A strapped-on battery slides and rattles against bare metal each time the ball drone hits something. Put a pad between the two.

Above it is the underside of a metal frame, flat but hollowed between ribs. From the frame's centre it has a bar 16 mm wide along x, one 19 mm wide along y and 8 mm arms at 45°. Four screw heads lie flush there on a 20 x 20 mm square, in sinks 4 mm across, and a key must still reach them with the pad in place. A cable tie near x = -26 stands 0.7 mm proud.

Below it is the pack: 58 mm along x, 31 mm along y, 58 g. Its strap passes through the frame 21.5 mm out on either side in y. In a fall the pack can press on the pad with up to 80 N. Dry halls, up to 35 °C; 10,000 a year.

The pad has to grip, cushion and stay put while packs are changed many times. Self-adhesive EPDM rubber does that without any fastener, and a steel-rule die cuts the outline and holes in one stroke.

It is 30 mm square, nearly the pack's full width of 31 mm, so the pack can't rock sideways on it. Its edges end 15 mm from the centre, well inside the strap.

At 2 mm thick it holds the pack off the cable tie, which stands 0.7 mm proud, with 1.3 mm to spare before the rubber is squeezed. Four 4 mm holes on the 20 x 20 mm square match the screw sinks, so a key reaches the heads with the pad in place. The corners are rounded to 3 mm.

The model, in CadQuery:

```python
"""Battery pad."""

import cadquery as cq

STACK_SINK_D = 4
PAD_SIZE, PAD_THICK, PAD_ROUND = 30, 2, 3  # nearly as wide as the pack, so that the pack can't rock
STACK_PITCH = 20

result = (
    cq.Workplane("XY")
    .box(PAD_SIZE, PAD_SIZE, PAD_THICK, centered=(True, True, False))
    .edges("|Z")
    .fillet(PAD_ROUND)
    .faces(">Z")
    .workplane(origin=(0, 0, PAD_THICK))
    .rarray(STACK_PITCH, STACK_PITCH, 2, 2)
    .hole(STACK_SINK_D)
)
```
